A pipe crawler's camera looks out through a small glass that has to be changed from the front when it breaks. This part keeps the glass in place.

- Nose: M16 × 0.5 thread, 2.6 mm deep.
- Glass: 12.3 mm diameter at the front, stepping out to 15.3 mm at 1.7 mm behind its face.
- Behind the glass, which is 3 mm thick, lies a 1 mm rubber gasket, which must be squeezed to 0.8 mm. It rests on a rim 3.8 mm behind the face of the nose.
- Glass and this part should finish level with the nose, leaving no ledge for dirt.
- The glass must not be chipped by tightening.
- Water pressure pushes the glass inward, so the clamping force comes from the gasket alone.
- It is removed with a hand tool, in sewage service. 300 a year.

Only the gasket pushes back, so a plastic ring is strong enough, and acetal is kinder to the glass than metal. It is turned and threaded from black rod, glass side first, so that thread and clamping face run true.

The ring is 1.7 mm thick, which matches the step in the glass and brings both faces level. Its 12.5 mm bore leaves 0.1 mm all round the glass. That thickness gives 3.4 turns of M16 × 0.5 thread.

The fine pitch also sets the seal. After the glass meets the gasket, 0.4 turn moves the ring 0.2 mm and squeezes the rubber from 1 to 0.8 mm, whatever the depth of the parts behind. With the rim at 3.8 mm, 3 mm of glass and 0.8 mm of rubber then end level with the nose.

Two notches, 1.2 mm wide and 0.6 mm deep, are meant for a pin spanner. They run right out through the ring's edge. Notches that stop at 7 mm radius, short of the thread, are too short: the edge of the glass lies at 6.15 mm, which leaves 0.85 mm for a pin of 1.1 mm, so the pin would stand on the glass and could chip it. With the notches open at the edge, pins of 1.1 mm on a 14 mm circle clear the glass by 0.3 mm, and the thread loses only two short nicks.

The model, in CadQuery:

```python
"""Bezel. The face lies on z = 0."""

import cadquery as cq

BEZEL_D = 16
BEZEL_BORE = 12.5
BEZEL_T = 1.7
NOTCH_W, NOTCH_DEPTH = 1.2, 0.6  # for a pin spanner; open at the edge, so that its pins clear the glass

bezel = cq.Workplane("XY").circle(BEZEL_D / 2).circle(BEZEL_BORE / 2).extrude(-BEZEL_T)
notch = (
    cq.Workplane("XY")
    .rect(2 * BEZEL_D, NOTCH_W)  # right across and out through the thread
    .extrude(-NOTCH_DEPTH)
)

result = bezel.cut(notch)
```
